A copper contact in a battery connector needs a steady push, about 18 N at rest. Your part gives it, and also latches the contact in place.

Measure from a solid step in the plastic housing. Ahead of it, two grooves hold your part by its edges: 8.5 mm apart at their bottoms and 0.8 mm high at the step, widening by 0.6° a face, and 10.8 mm long. Between them the throat is 6.4 mm wide. It goes in from the front and must not come out again.

The contact's hump is 24 mm ahead of the step, about 0.7 mm below the grooves' lower face. The contact's hook comes up in front at 33 mm; when the connector is mated it pushes straight back on your part with up to 45 N. The hump also lifts as the mate's contact passes. 80,000 a year, 0 to 40 °C.

Spring force and latch come from one leaf of hard stainless 301, 0.8 mm thick to fit the grooves and 6 mm wide to match the contact. The groove ends 10.8 mm from the step, so the hump acts on a lever of about 13 mm. At 18 N the bending stress is 18 x 13.2 / 0.64 = 370 MPa. It rises as the mate's contact passes; that peak is to be tested.

The root is 8.4 mm wide and 10 mm long. Two barbs on each edge stand out by 0.3 mm, which makes 9 mm across in a groove of about 8.6 mm. They slope toward the step, so the root slides in and bites when pulled out. Chamfers lead it into the grooves.

After the root the leaf bends down by 4° to meet the hump, and ends at 32.8 mm, just behind the hook. The 45 N push runs along it into the step. The inside bend radius is 3.2 mm, four thicknesses. The die bends it further than it sits, for the preload.

The model, in CadQuery:

```python
"""Contact spring."""

import math

import cadquery as cq

SPRING_T, SPRING_R, SPRING_W = 0.8, 3.2, 6
SPRING_RUNS = ((10.8, -4), (21.8, 0))
ROOT_W = 8.4
ROOT_L = 10
ROOT_LEAD = 0.6
BARB_Y, BARB_L, BARB_H = (4, 8), 2, 0.3


def strip(runs, thickness, radius, width):
    """A strip with one downward bend that starts along +y with its underside on z = 0."""
    (straight, angle), (leaf, _) = runs
    bend = math.radians(-angle)
    return (
        cq.Workplane("YZ")
        .lineTo(straight, 0)
        .tangentArcPoint(
            (straight + radius * math.sin(bend), radius * (math.cos(bend) - 1)),
            relative=False,
        )
        .polarLine(leaf, angle)
        .polarLine(thickness, angle + 90)
        .polarLine(leaf, angle + 180)
        .tangentArcPoint((straight, thickness), relative=False)
        .lineTo(0, thickness)
        .close()
        .extrude(width / 2, both=True)
    )


def root_edge():
    """The barbed edge of the spring's root, from its chamfered end to the leaf."""
    x = ROOT_W / 2
    barbs = [point for y in BARB_Y for point in ((x, y - BARB_L), (x + BARB_H, y), (x, y))]
    return [(x - ROOT_LEAD / 2, 0), (x, ROOT_LEAD), *barbs, (x, ROOT_L)]


# Leaf whose wide root is pressed into the housing's grooves, where its barbs bite
root = (
    cq.Workplane("XY")
    .polyline([*root_edge(), *[(-x, y) for x, y in reversed(root_edge())]])
    .close()
    .extrude(SPRING_T)
)

result = strip(SPRING_RUNS, SPRING_T, SPRING_R, SPRING_W).union(root)
```
